A motor must show its voltage, current, speed and connection data on one flank for as long as it runs. This part is the plate that carries the text. Positions are from the middle of the plate's place, along the shaft and upward.

- Seat: the tips of six cooling fins that run along the shaft, at 5, 15 and 25 mm above and below the middle. The tips lie on a convex crown of 160 mm radius.
- Screw points: two M3 threads in the fin 5 mm above the middle, 34 mm to either side, square to the crown.
- Room along the shaft: 54 mm toward the front and 51 mm toward the rear.
- The plate must lie against the fins without loose edges.
- It carries no load, but sees damp, dust and wiping, in air up to 40 °C.
- Yearly need: 20,000.

The plate has to lie on a curved row of fin tips and stay readable in damp rooms. A flat plate touching the middle of the crown would stand off the outer fins by 25²/(2 × 160) = 2 mm, so this one is rolled to the same 160 mm radius.

It is 86 × 55 mm. The height covers all six fins and overhangs the outer ones by less than 2 mm, so no wide edge is left free to bend or catch a cloth. The corners are rounded to 3 mm.

Both 3.4 mm holes sit 5 mm above the middle, because the M3 threads are in a fin and not in the gap between two.

The material is 0.5 mm aluminium 3003-H14, which doesn't rust. Holes and outline are pierced and blanked from strip, a quick job at this volume; the plate is then rolled and painted white as a ground for the text.

The model, in build123d:

```python
"""Rating plate. Curved to the crown of the fins; the origin is the middle of its back."""

from build123d import *

CLEAR = {3: 3.4, 4: 4.5, 5: 5.5}
FIN_PITCH = 10
CROWN_R = 160
PLATE_L = 86
PLATE_W = 55
PLATE_T = 0.5
PLATE_CORNER = 3
PLATE_SCREWS = [(side * 34, FIN_PITCH / 2) for side in (-1, 1)]
PLATE_SEATS = [Plane((x, 0, -CROWN_R), x_dir=(1, 0, 0), z_dir=(0, y, CROWN_R)).offset(CROWN_R).location for x, y in PLATE_SCREWS]

with BuildPart() as plate:
    with BuildSketch():
        RectangleRounded(PLATE_L, PLATE_W, PLATE_CORNER)
    extrude(amount=5, both=True)
    with BuildSketch(Plane.YZ):
        with Locations((0, -CROWN_R)):
            Circle(CROWN_R + PLATE_T)
            Circle(CROWN_R, mode=Mode.SUBTRACT)
    extrude(amount=PLATE_L, both=True, mode=Mode.INTERSECT)
    with Locations(PLATE_SEATS):
        Hole(CLEAR[3] / 2)

result = plate.part
```
